- Closes the top of a wall-hung control cabinet against dust and splashes (IP54) and lets the cables out.
- Datum: middle of the rear edge; depth toward the front.
- The cabinet's body below is 600 mm wide and 260 deep, of 2 mm sheet. Its sides end in front lips, turned inward by 25 mm. This part is welded on top of it.
- Lid: its foam seal runs across the front, from 4 to 25 mm below the body's top edge. Two M5 studs go in there, 90 mm to either side of the middle and 14 mm below that edge.
- Cable entry: a frame with a 66 mm hole, 65 mm to the right of the middle, seen from the front, and 150 mm deep, with M4 screws 53 mm to its left and right.
- Load: sixteen cables, a fitter's hand, and the lid of about 6 kg, which hangs on the two studs when its screws are out.
- 200 a year.

The top needs a flat plate, and the lid's seal needs a flat strip along the front. One bend gives both: a sheet 600 x 260 mm whose front edge turns down by 27 mm. That is the sheet's own 2 mm plus the 25 mm of the side lips, so the foam lies on a frame of even width.

The turned edge has to fit between the side lips, so it is cut back 25.5 mm at each end, which leaves 0.5 mm of play. The cut also takes 6 mm off the plate's front corners. Those small openings, and the 0.5 mm slits beside the turned edge, which run up past the foam, must be filled when the roof is welded on, and ground flush under the foam, or the cabinet will not reach IP54.

The material is 2 mm DC01, the same thickness as the body, which welds evenly. The bend stiffens the only edge that isn't welded down. Two 6.4 mm holes in it take blind nuts for the lid. The cable hole and its screw holes are cut by the laser in the same pass.

The part in FreeCAD (millimetres):

```python
"""Cabinet roof, drawn upside down: from the middle of the rear edge, on the outer face, y runs to the front and z down into the cabinet."""

import math
import FreeCAD as App
import Part
from FreeCAD import Vector

SIDES = (-1, 1)
CLEARANCE = {4: 4.5}

CABINET = 600
CABINET_D = 260
CABINET_T = 2
CABINET_LIP = 25
HALF = CABINET / 2
LID_PITCH, LID_EDGE = 180, HALF - 14

# Cable entry: its flange, the round hole behind it and its place
FLANGE = (120, 84)
HOLE = 66
ENTRY_AT = Vector(65, 150, 0)
CLINCH_HOLE = 6.4


def section():
    """Bent sheet: the roof and its front lip, drawn along x."""
    inner = CABINET_T
    outer = inner + CABINET_T
    y, z = CABINET_D - outer, outer  # centre of the bend
    top = CABINET_LIP + CABINET_T
    c = math.sqrt(0.5)

    def at(y, z):
        return Vector(-HALF, y, z)

    edges = [
        Part.LineSegment(at(0, 0), at(y, 0)),
        Part.Arc(at(y, 0), at(y + outer * c, z - outer * c), at(CABINET_D, z)),
        Part.LineSegment(at(CABINET_D, z), at(CABINET_D, top)),
        Part.LineSegment(at(CABINET_D, top), at(CABINET_D - CABINET_T, top)),
        Part.LineSegment(at(CABINET_D - CABINET_T, top), at(CABINET_D - CABINET_T, z)),
        Part.Arc(at(CABINET_D - CABINET_T, z), at(y + inner * c, z - inner * c), at(y, CABINET_T)),
        Part.LineSegment(at(y, CABINET_T), at(0, CABINET_T)),
        Part.LineSegment(at(0, CABINET_T), at(0, 0)),
    ]
    return Part.Face(Part.Wire([e.toShape() for e in edges]))


plate = section().extrude(Vector(CABINET, 0, 0))

cuts = []
for s in SIDES:  # its lip lies between those of the shell
    width = CABINET_LIP + 0.5
    x = -HALF if s < 0 else HALF - width
    cuts.append(Part.makeBox(width, 3 * CABINET_T, 2 * CABINET_LIP, Vector(x, CABINET_D - 3 * CABINET_T, 0)))

# Cable entry and its two screws
cuts.append(Part.makeCylinder(HOLE / 2, CABINET_T, ENTRY_AT))
for s in SIDES:
    cuts.append(Part.makeCylinder(CLEARANCE[4] / 2, CABINET_T, ENTRY_AT + Vector(s * (FLANGE[0] / 2 - 7), 0, 0)))

# Lid screws, in the lip
for s in SIDES:
    p = Vector(s * LID_PITCH / 2, CABINET_D, HALF + CABINET_T - LID_EDGE)
    cuts.append(Part.makeCylinder(CLINCH_HOLE / 2, CABINET_T, p, Vector(0, -1, 0)))

result = plate.cut(cuts).removeSplitter()
Part.show(result)
```
